Wanted: a cover for the open slot along the top of a linear axis, to keep fingers and dirt off the screw below. The slider must pass along the whole slot while it stays closed.

- The slot is 23.2 mm wide. Along each edge lies a magnet strip 1.5 mm wide, centred 13.25 mm from the middle and flush with the top.
- The slider has a crest 9 mm above the magnets, flat for 26 mm each way from its middle and falling away at R40 beyond. Shoes, also of R40, press the cover down again.
- The channel through the slider narrows to 27.8 mm.
- At each end a plate 29 x 9 mm with R2 corners clamps the cover, by two M3 screws 16 mm apart. The two screw rows are 647.6 mm apart.
- It must last 4,000 km of slider travel, about 8 million strokes.
- Slack must be taken up at assembly.

Volume: 6,000 a year.

The cover has to bend over R40 millions of times and be held by magnets. That means thin, ferritic, hard-rolled stainless: 430. At 0.1 mm the bending stress is 200,000 x 0.1 / (2 x 40) = 250 MPa. I estimate that hard-rolled strip bears about 350 MPa without end, still to be tested. At 0.3 mm the stress would be 750 MPa.

A width of 27.5 mm laps each slot edge by 2.15 mm, lies on 1.25 mm of each magnet and passes the 27.8 mm channel.

It comes from slit coil, and one press stroke parts it and punches the holes. Long edges left raw from slitting would cut fingers and start cracks where the strip bends, so the coil is ordered with both edges deburred and their corners broken by about 0.02 mm. The holes are slots, 3.4 x 5 mm along the strip, which let each end shift 1 mm either way on its screws. Corners of R2 match the clamps.

Over the clamps it spans 656.6 mm. The wave over the slider takes 2.6 mm more, so the blank is 659.2 mm long, and its slot rows are punched 650.2 mm apart, 4.5 mm from the ends. It is flat when free; the slider alone makes the wave.

CAD program (build123d, mm):

```python
"""Dust strip. As it lies: on the magnets, and in a wave over the slider's crest.

It runs along y, with the screw rows at y = 1.2 and 648.8 and the slider's middle at y = 517. The magnets' top is at z = 47.5.
The coil comes with both long edges deburred and their corners broken by about 0.02, which is too small to draw.
"""

import math
from build123d import *

SLIDER_Y = 517
WIDTH = 73
TOP_Z = 47.5
BASE_L = 650
CLAMP_L = 9
CLAMP_R = 2
CLAMP_SCREW_X, CLAMP_SCREW_Y = 8, 1.2
TABLE_Z = 55
STRIP_R = 40
RAMP_T = 1.5
RAMP_KNEE = 26
STRIP_W, STRIP_T, STRIP_SLOT_L = 27.5, 0.1, 5  # slots for the clamps' screws take up its slack
STRIP_LAND_R = 60  # from each end of the crest it sweeps under the shoe and down onto the magnets
STRIP_END_Y = CLAMP_SCREW_Y - CLAMP_L / 2
STRIP_RISE = TABLE_Z + RAMP_T - TOP_Z
STRIP_SLOPE = math.degrees(math.acos(1 - STRIP_RISE / (STRIP_R + STRIP_T + STRIP_LAND_R)))
STRIP_LAND_Y = RAMP_KNEE + (STRIP_R + STRIP_T + STRIP_LAND_R) * math.sin(math.radians(STRIP_SLOPE))
CLEARANCE = {2.5: 2.9, 3: 3.4, 4: 4.5}

with BuildPart() as strip:
    with BuildSketch(Plane.XY.offset(TOP_Z)):
        with Locations((0, BASE_L / 2)):
            RectangleRounded(STRIP_W, BASE_L - 2 * STRIP_END_Y, CLAMP_R)
            with GridLocations(2 * CLAMP_SCREW_X, BASE_L - 2 * CLAMP_SCREW_Y, 2, 2):
                SlotOverall(STRIP_SLOT_L, CLEARANCE[3], rotation=90, mode=Mode.SUBTRACT)
        with Locations((0, SLIDER_Y)):
            Rectangle(WIDTH, 2 * STRIP_LAND_Y, mode=Mode.SUBTRACT)
    extrude(amount=STRIP_T)
    with BuildSketch(Plane((0, SLIDER_Y, TOP_Z), x_dir=(0, 1, 0), z_dir=(1, 0, 0))):
        with BuildLine():
            for up in (0, STRIP_T):  # underside and top
                crest = Line((0, STRIP_RISE + up), (RAMP_KNEE, STRIP_RISE + up))
                fall = JernArc(crest @ 1, crest % 1, STRIP_R + up, -STRIP_SLOPE)
                TangentArc(fall @ 1, (STRIP_LAND_Y, up), tangent=fall % 1)
            Line((STRIP_LAND_Y, 0), (STRIP_LAND_Y, STRIP_T))
            mirror(about=Plane.YZ)
        make_face()
    extrude(amount=STRIP_W / 2, both=True)

result = strip.part
```
